A servo with a 60 mm square face is to be fixed to the end plate of a linear slide, in line with its screw, and this part joins the two. The motor has a 50 mm pilot 3 mm high, four M4 screws on a 70 mm circle at its corners, a shaft 30 mm long that must reach at least 20 mm past the plate's near face, and a peak torque of 1.9 N m; the plate has a 38 H7 bore on the same axis and M3 threads on a 32 mm square. A coupling 29 mm across must pass through, 1,500 are needed a year, and motor and screw may be no more than 0.15 mm out of line in all.

Alignment decides this piece: the motor's recess, the bore and the spigot must share one axis. It is milled from 6061-T6 plate, with the recess and bore cut together and the spigot cut true to the bore.

The recess is 50 mm wide and 3.3 mm deep, so the 3 mm pilot never bottoms. The spigot is 37.97 mm, 0.03 mm under its bore. A 34 mm bore lets the coupling through and leaves the spigot a 2 mm wall.

The thickness of 8.5 mm gives the M4 screws threads about two diameters long and leaves 21.5 mm of shaft beyond the plate's face. The M3 screws lie at the recess's edge, their counterbores cutting slightly into its wall, and are sunk 6.5 mm from the motor's face. Their 3 mm heads end 0.2 mm below the recess's floor, clear of the pilot, on 2 mm of metal.

The part in FreeCAD (millimetres):

```python
"""Motor flange. Origin on the axis, in the face that meets the motor plate."""

import math
import FreeCAD as App
import Part
from FreeCAD import Vector

CLEARANCE = {2.5: 2.9, 3: 3.4, 4: 4.5, 5: 5.5}
COUNTERBORE = {2.5: 5, 3: 6, 4: 8, 5: 10}
EDGE = 0.4  # broken edges of the milled pieces
FLANGE_W, FLANGE_T, FLANGE_CORNER = 60, 8.5, 1
PILOT_D, PILOT_DEPTH, MOTOR_PCD, FLANGE_BORE = 50, 3.3, 70, 34
FLANGE_SCREW_SPAN, FLANGE_SINK = 32, 6.5
SPIGOT_D, SPIGOT_H, SPIGOT_PLAY = 38, 2.5, 0.03


def grid(xs, span):
    """Two rows of points (x, y), span apart."""
    return [(x, side * span / 2) for side in (-1, 1) for x in xs]


def row(middle, pitch, count):
    return [middle + (k - (count - 1) / 2) * pitch for k in range(count)]


def square(span):
    return grid(row(0, span, 2), span)


MOTOR_HOLES = square(MOTOR_PCD * math.cos(math.radians(45)))
FLANGE_SCREWS = square(FLANGE_SCREW_SPAN)
X_AXIS = Vector(1, 0, 0)


def across(points, x):
    """Places at points (y, z) on a face across the travel."""
    return [Vector(x, y, z) for y, z in points]


def bore(part, places, d, depth, lead_in=0):
    for place in places:
        tool = Part.makeCylinder(d / 2, depth, place, X_AXIS)
        if lead_in:
            cone = Part.makeCone(d / 2 + lead_in, d / 2, lead_in, place, X_AXIS)
            # seams on the diagonal, where the screw counterbores remove them
            tool.rotate(place, X_AXIS, 45)
            cone.rotate(place, X_AXIS, 45)
            part = part.cut(cone)
        part = part.cut(tool)
    return part


def counterbored(part, places, size, sink, through):
    part = bore(part, places, CLEARANCE[size], through)
    return bore(part, places, COUNTERBORE[size], sink)


def end_edges(part, x):
    """The outer edges of the face across the travel at x."""
    return [e for e in part.Edges if abs(e.CenterOfMass.x - x) < 1e-6]


def flange_outline():
    h = FLANGE_W / 2
    k = h - FLANGE_CORNER
    points = [(h, -k), (h, k), (k, h), (-k, h), (-h, k), (-h, -k), (-k, -h), (k, -h)]
    points.append(points[0])
    return Part.Face(Part.makePolygon(across(points, 0)))


flange = flange_outline().extrude(Vector(-FLANGE_T, 0, 0))
flange = flange.makeChamfer(EDGE, end_edges(flange, 0) + end_edges(flange, -FLANGE_T))
spigot = Part.makeCylinder((SPIGOT_D - SPIGOT_PLAY) / 2, SPIGOT_H, Vector(0, 0, 0), X_AXIS)
spigot = spigot.makeChamfer(EDGE, end_edges(spigot, SPIGOT_H))
flange = flange.fuse(spigot).removeSplitter()
face = across([(0, 0)], -FLANGE_T)
flange = bore(flange, face, PILOT_D, PILOT_DEPTH, EDGE)
flange = bore(flange, face, FLANGE_BORE, FLANGE_T + SPIGOT_H)
flange = bore(flange, across(MOTOR_HOLES, -FLANGE_T), 4, FLANGE_T)
flange = counterbored(flange, across(FLANGE_SCREWS, -FLANGE_T), 3, FLANGE_SINK, FLANGE_T)

result = flange.removeSplitter()
Part.show(result)
```
